The rotor core of a ten-pole servo motor is made of two equal packs of 53 sheets, each 26.5 mm long. One is turned end for end. This sheet closes a pack; the other 52 are cut to the same outline.

- Shaft: 30.03 mm, with a keyway 4.2 mm wide whose floor lies 13.2 mm from the axis. The pack is pressed on.
- Ten magnets, 36° apart, with flat undersides 16.4 mm wide, 27.2 mm from the axis. They need locating sideways while the glue cures.
- With one pack turned over, the two rows of magnets must stand 3° apart.
- The sheet before has five pegs, 2 mm wide and 0.25 mm high, at radius 22, under every second magnet. This sheet must take them without locking to the next pack.
- Peak torque is 21.5 N·m over 106 sheets; 3000 rpm.
- 40 000 a year.

The sheet carries the magnets' flux, so it is electrical steel, 0.5 mm thick as the pack's length demands, and stamped.

The 3° offset costs nothing if the outline is turned against the key. I set the ten flats 1.5° off the tab. When a pack is flipped they stand 1.5° off the other way, and one outline serves both rows.

Each flat is 16.6 mm wide between ridges 0.7 mm high, so a magnet drops in with 0.1 mm a side and can't slide round.

The bore is 30.00 mm, a 0.03 mm press on the shaft. Each sheet has to pass on only 0.2 N·m, which the press carries. The tab, 4 mm wide and 1.5 mm high, just sets the angle. Its play of 0.1 mm a side in the keyway lets a pack turn 0.4° either way, which could put the rows 0.8° out. So both packs must be pressed on with their tabs held against the same flank of the keyway; both then turn alike, and the 3° stands. The stacking die pierces the bore first and blanks the outline at its last station; pilots in the strip keep them concentric.

Five holes go right through and take the last sheet's pegs. With none of its own, the sheet parts the packs.

CAD program (FreeCAD, mm):

```python
"""Rotor end lamination."""

import math
import FreeCAD as App
import Part
from FreeCAD import Vector

SHEET = 0.5
INTERLOCK_D = 2  # half-sheared pegs, by which the die stacks the sheets into packs
POLES, SKEW = 10, 3  # two rows of magnets, offset against cogging
CORE_FLAT, CORE_BORE = 27.2, 30
CORE_INTERLOCK_R = 22
MAGNET_W = 16.4
CORE_KEY_W, CORE_KEY_H = 4, 1.5


def polar(radius, degrees):
    return radius * math.cos(math.radians(degrees)), radius * math.sin(math.radians(degrees))


def turned(point, degrees):
    return polar(math.hypot(*point), math.degrees(math.atan2(point[1], point[0])) + degrees)


def outline(points):
    """A polygon on the XY plane."""
    corners = [Vector(x, y, 0) for x, y in points]
    return Part.Face(Part.makePolygon(corners + corners[:1]))


def keyed_bore():
    radius, corner = CORE_BORE / 2, 0.4
    x = CORE_KEY_W / 2
    tip = radius - CORE_KEY_H
    root = math.sqrt(radius**2 - x**2)
    cx, cy = x - corner, tip + corner
    d = corner * math.sqrt(0.5)
    edges = [
        Part.LineSegment(Vector(x, root, 0), Vector(x, cy, 0)),
        Part.Arc(Vector(x, cy, 0), Vector(cx + d, cy - d, 0), Vector(cx, tip, 0)),
        Part.LineSegment(Vector(cx, tip, 0), Vector(-cx, tip, 0)),
        Part.Arc(Vector(-cx, tip, 0), Vector(-cx - d, cy - d, 0), Vector(-x, cy, 0)),
        Part.LineSegment(Vector(-x, cy, 0), Vector(-x, root, 0)),
        Part.Arc(Vector(-x, root, 0), Vector(0, -radius, 0), Vector(x, root, 0)),
    ]
    return Part.Face(Part.Wire([edge.toShape() for edge in edges]))


POLE_ANGLES = [360 / POLES * k for k in range(POLES)]


def core_outline():
    """Ten flats with a ridge between each two. They stand half the skew off the key, so that a row turned over stands the whole skew off the other."""
    edge = MAGNET_W / 2 + 0.1
    pole = [(CORE_FLAT + 0.7, -edge), (CORE_FLAT, -edge), (CORE_FLAT, edge), (CORE_FLAT + 0.7, edge)]
    return outline([turned(point, 90 + SKEW / 2 + angle) for angle in POLE_ANGLES for point in pole])


CORE_INTERLOCKS = [polar(CORE_INTERLOCK_R, 90 + SKEW / 2 + angle) for angle in POLE_ANGLES[1::2]]

sheet = core_outline().extrude(Vector(0, 0, SHEET))
sheet = sheet.cut(keyed_bore().extrude(Vector(0, 0, SHEET)))
for x, y in CORE_INTERLOCKS:
    sheet = sheet.cut(Part.makeCylinder(INTERLOCK_D / 2, SHEET, Vector(x, y, 0)))

result = sheet
Part.show(result)
```
